- What it does: forms half of the rim of a router's dust shoe and holds the brush that closes the gap to the workpiece.
- Above: a 3 mm steel plate with straight flanks and round ends, 334 mm long and 136 mm wide over all. The rim follows its edge, flush outside, and is permanently joined to it.
- Inside: a nylon brush skirt of 0.22 kg, with a back 10 mm thick. It has M5 threads 20 mm below the plate, on both flanks, 60 mm to each side of the shoe's middle. Users change it when it wears.
- Loads: brush drag, chips, and knocks from clamps.
- The rim must be tight enough for suction.
- 400 a year, two to a shoe.

Rolling the rim as one closed ring would need an exact length and a press that reaches inside it. Half a rim avoids both, and I put the seams across the middle of the flanks. Both halves are then the same U, one turned round, and the open end lets it come off the rolls.

Each half has two straight legs of 99 mm and a bend of 68 mm outside radius, which matches the plate's round end. The legs meet butt to butt on a flat stretch, the easiest place for a tight weld.

A strip of 2 mm DC01 rolls to this radius without cracking. At 45 mm high it backs the brush well below its screws. One 5.5 mm hole in each leg, 60 mm from the seam and 20 mm down, takes an M5 screw from outside, so a worn brush comes out with four screws. The holes are laser-cut in the flat strip, on the parts that stay straight.

CAD program (CadQuery, mm):

```python
"""Shoe band. Half of the shoe's rim."""

import cadquery as cq

CLEAR = {4: 4.5, 5: 5.5, 6: 6.6, 8: 9, 10: 11}
SHEET_T = 2
SHOE_R = 68
SHOE_ENDS = (-150, 48)
BAND_H = 45
SHOE_SPAN = SHOE_ENDS[1] - SHOE_ENDS[0]
BRUSH_SCREWS = [(60, -20)]

end = SHOE_SPAN / 2
inner_r = SHOE_R - SHEET_T

band = (
    cq.Workplane("XY")
    .moveTo(0, -SHOE_R)
    .lineTo(end, -SHOE_R)
    .threePointArc((end + SHOE_R, 0), (end, SHOE_R))
    .lineTo(0, SHOE_R)
    .lineTo(0, inner_r)
    .lineTo(end, inner_r)
    .threePointArc((end + inner_r, 0), (end, -inner_r))
    .lineTo(0, -inner_r)
    .close()
    .extrude(-BAND_H)
)

brush_screws = (
    cq.Workplane("XZ")
    .pushPoints(BRUSH_SCREWS)
    .circle(CLEAR[5] / 2)
    .extrude(SHOE_R + 1, both=True)
)

result = band.cut(brush_screws)
```
